At the rear of a robot's joint drive, one reader watches two magnet rings: the motor's, and one on a thin Ø12 tube that turns with the joint. Design the housing that holds the reader and steadies the tube.

Heights are from the back of the brake, on which the housing stands:
- Reader: a ring Ø25.94 outside, from 0.2 to 5 mm. Its flat lead, 0.8 mm thick, leaves sideways at 1.3 mm.
- Tube's bearing: 15 × 21 × 4 mm, from 5 to 9 mm.
- Brake: Ø43, with two M2.5 threads on Ø36.
- A circuit board starts at 10 mm.

The rings turn 0.5 mm inside the reader, so it must stay centred on the tube, whose place varies a little against the brake. There are six in each arm, 2,400 a year.

Reader and bearing have to share one axis, so one piece holds both, and both seats are turned in one chucking. A load on the tube then moves the reader with it, and the 0.5 mm gap to the tube's ring stays. The motor's ring runs on the motor's own shaft, so its gap takes up any shift of the housing: 0.2 mm leaves 0.3 mm on one side. At 2,400 a year it is a quick part from 6061-T6 bar.

It is a stepped cup, 9.5 mm high, which leaves 0.5 mm under the board. The reader is bonded in a Ø26 bore, 5 mm deep, and the bearing sits above it in a Ø21.02 seat against a 0.5 mm lip. The walls are 1.2 mm, as the load is slight.

A Ø41 flange, 1.5 mm thick, stands on the brake. There is no spigot on purpose. The two screw holes are Ø2.9 for M2.5, so the housing can find its centre on the tube, by up to 0.2 mm, before the screws are tightened. A slot 5 mm wide and 3.5 mm high, open at the bottom, lets the reader's lead out.

The model, in OpenSCAD:

```openscad
// Encoder housing. It holds the reader and the bearing that the output ring runs in, so that no load moves one against the other. It centres on the tube before its screws are tightened.

$fn = 96;

eps = 0.01;

FIT = 0.02;
BRAKE_CIRCLE = 36;
READER_R = 13;
READER_H = 5;
REAR_OD = 21;
REAR_W = 4;
HOLDER_R = 20.5;
HOLDER_FLANGE = 1.5;
HOLDER_WALL = 1.2;
HOLDER_LIP = 0.5;
HOLDER_SLOT = 5;
CLEAR_M2_5 = 2.9;

function polar(r, degrees) = [r * cos(degrees), r * sin(degrees)];

function circle_of(d, count, start = 0) =
    [for (k = [0 : count - 1]) polar(d / 2, start + 360 * k / count)];

module drill(points, d, z0, z1) {
    for (p = points)
        translate([p[0], p[1], z0 - eps])
            cylinder(d = d, h = z1 - z0 + 2 * eps);
}

READER_SCREWS = circle_of(BRAKE_CIRCLE, 2);

// From the brake's back: the outside, then the seats of the reader and of the rear bearing.
module encoder_housing_section() {
    seat = (REAR_OD + FIT) / 2;
    lip = READER_H + REAR_W;
    top = READER_H + REAR_W + HOLDER_LIP;
    wall = READER_R + HOLDER_WALL;
    roof = READER_H + HOLDER_WALL;
    outside = [
        [HOLDER_R, 0],
        [HOLDER_R, HOLDER_FLANGE],
        [wall, HOLDER_FLANGE],
        [wall, roof],
        [seat + HOLDER_WALL, roof],
        [seat + HOLDER_WALL, top]
    ];
    inside = [
        [seat - 0.9, top],
        [seat - 0.9, lip],
        [seat, lip],
        [seat, READER_H + 0.3],
        [seat + 0.3, READER_H],
        [READER_R, READER_H],
        [READER_R, 0.3],
        [READER_R + 0.3, 0]
    ];
    polygon(concat(outside, inside));
}

module housing() {
    slot_length = 2 * (HOLDER_R - REAR_OD / 2);
    difference() {
        rotate_extrude() encoder_housing_section();
        drill(READER_SCREWS, CLEAR_M2_5, 0, HOLDER_FLANGE);
        translate([-HOLDER_SLOT / 2, -HOLDER_R - slot_length / 2, -eps])
            cube([HOLDER_SLOT, slot_length, READER_H - HOLDER_FLANGE + eps]);
    }
}

housing();
```
